Needed at 10,000 a year: the driven wheel of a 25 : 9 reduction late in a servo's gear train, where a stalled motor puts 76 N on the teeth. Its nine-tooth pinion has module 0.3 and 20 deg teeth, shifted out by half a module, and stands at 5.10 mm centres; the wheel is lowered over the pinion's end, into grease. It sits on a round steel stub of 2.52 mm and passes its torque to it; neighbouring wheels lie 0.25 mm below and 1.95 mm above its underside, the gear before it on the same axle ends 0.05 mm below it, and a 2.4 mm shaft stands 5.40 mm from its axis.

Tooth load decides the width. The neighbouring wheels leave 2.2 mm; with 0.25 mm free on each side the face can be 1.7 mm, and I use all of it. That gives 76 / (1.7 x 0.3) = 149 MPa before the tooth-form factor and notch, so the wheel is 16MnCr5, case-hardened.

Its 25 teeth are shifted in by half a module to match the pinion at 5.10 mm centres. The tip diameter is 7.74 mm, which clears the shaft by 0.33 mm. The teeth are thinned by 0.03 mm for backlash.

The blank is turned, reamed to 2.50 mm and hobbed. The hole is 0.02 mm under the stub; it is pressed on soft, laser-welded and then hardened with it, so torque does not rest on the press fit alone. The hole has a lead-in on top, where the stub enters. The tips are bevelled by 0.1 mm underneath, where they first meet the pinion.

CAD program (build123d, mm):

```python
"""Wheel 4."""

from collections import namedtuple
from math import acos, cos, pi, radians, sin, tan
from build123d import *

lead_in = 0.3
Stage = namedtuple("Stage", "pinion wheel face backlash")
stages = [Stage(7, 26, 0.5, 0.03), Stage(8, 26, 0.5, 0.03), Stage(8, 26, 1.1, 0.03), Stage(9, 25, 1.7, 0.03), Stage(10, 26, 3.4, 0.03)]
module, pressure_angle, shift, tip_relief = 0.3, 20, 0.5, 0.1  # shift and relief in modules; the wheels carry the backlash
gear_chamfer = 0.1
wheel_holes = {1: 1.9, 2: 1.9, 3: 2.2, 4: 2.5}
wheel_hub_d, wheel_hub_l = 4.2, 0.15


def seat(d, deep, chamfer_size=lead_in):
    """A round seat with its lead-in, from z = 0 upward, to be subtracted."""
    with BuildPart(mode=Mode.PRIVATE) as tool:
        with BuildSketch(Plane.XZ):
            Polygon((0, 0), (d / 2 + chamfer_size / 2, 0), (d / 2, chamfer_size), (d / 2, deep), (0, deep), align=None)
        revolve()
    return tool.part


def tip_d(teeth, x):
    return module * (teeth + 2 + 2 * x - 2 * tip_relief)


def wheel_tip_d(k):
    return tip_d(stages[k].wheel, -shift)


def toothed(teeth, x, thinner=0):
    """An involute outline with a tooth on +X and fully rounded roots."""
    a, pitch = radians(pressure_angle), 2 * pi / teeth
    base, root, tip = module * teeth / 2 * cos(a), module * (teeth / 2 - 1.25 + x), (tip_d(teeth, x) + tip_relief * module) / 2
    at_base = (pi / 2 + 2 * x * tan(a) - thinner / module) / teeth + tan(a) - a
    radii = [base + (tip - base) * (k / 6) ** 1.5 for k in range(7)]
    flank = [(r, at_base - tan(acos(base / r)) + acos(base / r)) for r in radii]
    polar = lambda r, t: (r * cos(t), r * sin(t))
    with BuildSketch(mode=Mode.PRIVATE) as outline:
        with BuildLine():
            for mid in (k * pitch for k in range(teeth)):
                for side in (-1, 1):
                    Spline(*[polar(r, mid + side * t) for r, t in flank])
                ThreePointArc(*[polar(tip, mid + side * flank[-1][1]) for side in (-1, 0, 1)])
                ThreePointArc(polar(base, mid + at_base), polar(root, mid + pitch / 2), polar(base, mid + pitch - at_base))
        make_face()
    return outline.sketch


def turned(profile):
    """A solid of revolution from its (diameter, height) points."""
    with BuildPart(mode=Mode.PRIVATE) as blank:
        with BuildSketch(Plane.XZ):
            Polygon((0, 0), *[(d / 2, z) for d, z in profile], (0, profile[-1][1]), align=None)
        revolve()
    return blank.part


def hobbed(profile, teeth, x, thinner=0):
    """A turned blank with its tooth gaps cut right through."""
    with BuildPart(mode=Mode.PRIVATE) as gear:
        add(turned(profile))
        with BuildSketch():
            Circle(tip_d(teeth, x))
            add(toothed(teeth, x, thinner), mode=Mode.SUBTRACT)
        extrude(amount=profile[-1][1], mode=Mode.SUBTRACT)
    return gear.part


def wheel_blank(k):
    """Stage k's wheel, counted from 0 and bevelled underneath; only the last stage's has a hub, so this one has none."""
    tip, face = wheel_tip_d(k), stages[k].face
    hub = [(wheel_hub_d, face), (wheel_hub_d, face + wheel_hub_l)] if k == len(stages) - 1 else []
    return [(tip - 2 * gear_chamfer, 0), (tip, gear_chamfer), (tip, face), *hub]


n = 4

stage = stages[n - 1]
with BuildPart() as gear:
    add(hobbed(wheel_blank(n - 1), stage.wheel, -shift, stage.backlash))
    with Locations(Location((0, 0, stage.face), (180, 0, 0))):
        add(seat(wheel_holes[n], stage.face, gear_chamfer), mode=Mode.SUBTRACT)

result = gear.part
```
